Four walls of our vacuum oven's chamber are each warmed by a flat heater that must stay pressed on its heat plate. This part spreads the clamping force over the heater. An oven has four, so 1,600 a year.

The heater is a 6 x 6 mm square sheath bent to a W. Its four legs are 25 mm apart and 81 mm wide over all. From the middle pair of studs, its bends reach 122.5 mm back and 123.5 mm forward; the two outer legs run on back to the terminals.

Six welded studs stand between the legs, at 0 and ±103 mm along and ±25 mm across. Each wears a spacer of 8 mm diameter and a stack of disc springs, 16 mm outside, which presses toward the wall with 320 N. Stud positions scatter by a few tenths.

Ridges in the heat plate leave about 95 mm of width at the heater's top. Insulation begins 17.5 mm above the heater. The sheath can reach 300 °C, in air.

Six stacks of 320 N put 1,920 N on the heater, and the part has to pass that on between the studs as well as under them. I make it a shallow channel of 2 mm stainless 304, laser cut and folded. The steel keeps its strength at 300 °C, where aluminium would soften, and needs no coating.

It is 250 x 90 mm, so its flat face covers all the bends and the legs between them, and still passes between the ridges.

Both long edges are folded away from the heater, 14 mm high. They raise the bending stiffness along the heater from 60 to about 2,500 mm⁴, which carries the pressure across the 103 mm between stacks. They also stay under the insulation.

The six holes are 9.5 mm. That leaves 0.75 mm round each spacer for the studs' scatter and for growth with heat, and the 16 mm springs still have a full seat.

CAD program (CadQuery, mm):

```python
"""Heater brace. Disc springs press it on the heater, and so heater and plate on the wall; it bears 70 MPa, half of its yield at 300 C."""

import cadquery as cq

HEATER_PITCH = 25
BRACE_L = 250
BRACE_W = 90
BRACE_T = 2
BRACE_LIP = 14
BRACE_PITCH = 103
BRACE_HOLE = 9.5
ON = (True, True, False)
BOTH = (-1, 1)
BRACE_HOLES = [(i * BRACE_PITCH, s * HEATER_PITCH) for i in (-1, 0, 1) for s in BOTH]

# the channel between the two flanges, rounded to the inside of the bends
channel = (
    cq.Workplane("XY", origin=(0, 0, BRACE_T))
    .box(BRACE_L, BRACE_W - 2 * BRACE_T, BRACE_LIP - BRACE_T, centered=ON)
    .edges("|X and <Z")
    .fillet(BRACE_T)
)

brace = (
    cq.Workplane("XY")
    .box(BRACE_L, BRACE_W, BRACE_LIP, centered=ON)
    .edges("|X and <Z")
    .fillet(2 * BRACE_T)
    .cut(channel)
    .copyWorkplane(cq.Workplane("XY", origin=(0, 0, BRACE_LIP)))
    .pushPoints(BRACE_HOLES)
    .hole(BRACE_HOLE)  # takes up the scatter of the welded studs
)

result = brace
```
